A steering panel on an underwater vehicle is turned by two thin rods, one on each side of it. A double arm through the panel links them.

Datum: the centre of the panel's thickness, on the arm's own axis.

- Panel: aluminium, 24 mm thick, with a reamed 16 mm bore square to its middle plane and a 4 mm cross hole through the centre, along the chord.
- Rod ends: forks with 5 mm pins, 56 mm each side of the datum. The pins lie parallel to the panel's hinge. Fork slot 5.3 mm wide, its floor 10 mm behind the pin and 16 mm from its mouth; fork body 10 mm square, reaching 6 mm past its pin.
- The forks swing 27° either way.
- One rod pulls at a time, with up to 1,250 N square to the arm when the drive stalls.
- Sea water, 85 mm outside the circle of the propeller's tips.
- Two per vehicle, 12 a year.

The stall pull bends the arm most where it leaves the panel: 1,250 N × 44 mm = 55 N m. At 16 mm diameter that is 138 MPa. Stainless 316 yields near 205 and suits sea water, so the arm keeps the full bore diameter out to 18 mm each side.

From there it tapers to 12 mm at 44, since the moment falls toward the rod. This makes it a simple turned part, slim enough to pass through the bore from one side.

Both ends are milled to tongues 5 mm thick, which leaves 0.3 mm in the forks. A tongue runs 10 mm inward from its pin. At 27° the fork's side reaches 8.7 mm inward across the arm's width, so it stays clear. The pin holes are reamed to 5.05, to keep play out of the steering.

A 4 mm cross hole in the middle takes a pin that stops the arm from sliding or turning.

The model, in CadQuery:

```python
"""Horn."""

import cadquery as cq

HORN_ARM = 56
HORN_D = 16
HORN_TIP_D = 12
HORN_PIN_D = 4
ARM_T = 5
SIDES = (1, -1)

HORN_END, HORN_FLAT, HORN_SEAT = HORN_ARM + 6, 16, 18
HORN_HALF = [
    (HORN_D / 2 - 0.025, HORN_SEAT),
    (HORN_TIP_D / 2, HORN_END - HORN_FLAT - 2),
    (HORN_TIP_D / 2, HORN_END - 1),
    (HORN_TIP_D / 2 - 1, HORN_END),
    (0, HORN_END),
]
HORN = [(r, -z) for r, z in HORN_HALF[::-1]] + HORN_HALF

flats = (
    cq.Workplane("XY")
    .pushPoints([(0, i * (ARM_T + HORN_D) / 2, j * HORN_END) for i in SIDES for j in SIDES])
    .box(2 * HORN_D, HORN_D, 2 * HORN_FLAT)
)
arm_holes = (
    cq.Workplane("XZ")
    .pushPoints([(0, side * HORN_ARM) for side in SIDES])
    .circle(5.05 / 2)
    .extrude(ARM_T, both=True)
)
pin_hole = cq.Workplane("YZ").circle(HORN_PIN_D / 2).extrude(HORN_D, both=True)

horn = (
    cq.Workplane("XZ")
    .polyline(HORN)
    .close()
    .revolve(360, (0, 0), (0, 1))
    .cut(flats)
    .cut(arm_holes)
    .cut(pin_hole)
)

result = horn
```
